A 10 t transfer cart keeps its battery under the deck. This part closes the opening above it and must leave the deck flat. Dimensions are from the opening's centre.

- Opening: 863 x 623 mm, corner radius 21.5, in 10 mm deck plate.
- Below it a ledge lies against the deck's underside. Its own opening is 810 x 560 mm, with the corners cut off by 40 mm to hold M10 threads at ±395, ±275. Notches 50 mm wide, at ±187 along both long sides, widen it to 604 mm.
- Four ribs, 20 thick, 40 deep and 550 long, join the underside across the short way, at ±92.5 and ±277.5 along the long side.
- Load: 24.5 kN on a short bearer at the middle, lying over at least two ribs.
- With its ribs it weighs about 55 kg and must come out by crane.
- Nothing may stand above the deck; people walk on it.
- 40 a year.

The cover must sit flush, so its thickness follows the deck: 10 mm, resting on the ledge. It is laser cut from S355 to 860 x 620 mm with 20 mm corners, which leaves a 1.5 mm gap all round and laps the ledge by 25 to 30 mm, but by only 8 mm at the notches, which lie between the ribs.

The ribs do the bending work. If two of them and half the plate carry the bearer, 24.5 kN over a 560 mm span gives 3.4 kN m and about 134 MPa at the ribs' lower edge.

Four holes are countersunk for M10 screws, so no head stands proud. Two M12 threads at ±250 mm on the long centre line take eye bolts for the crane. They clear the nearest rib by 11.5 mm, so an eye bolt can pass right through. Flush set screws close them in use. The outline's edges are broken by 0.5 mm, because people walk over them.

The part in CadQuery (millimetres):

```python
"""Deck hatch."""

import cadquery as cq

PLATE = 10  # as thick as the deck
EDGE_BREAK = 0.5  # the outline's edges are ground to this chamfer before welding and painting
DECK_HATCH = (860, 620, 20)
DECK_SCREWS = (790, 550)
HATCH_EYES = 500  # between two M12 holes for eye bolts, which flush set screws shut

length, width, corner = DECK_HATCH

hatch = (
    cq.Workplane("XY")
    .box(length, width, PLATE, centered=(True, True, False))
    .edges("|Z")
    .fillet(corner)
    .faces("<Z or >Z")
    .edges()
    .chamfer(EDGE_BREAK)
    .faces(">Z")
    .workplane(origin=(0, 0, PLATE))
    .rarray(*DECK_SCREWS, 2, 2)
    .cskHole(11, 22.4, 90)  # for ISO 10642 M10
    .pushPoints([(-HATCH_EYES / 2, 0), (HATCH_EYES / 2, 0)])
    .hole(12)
)

result = hatch
```
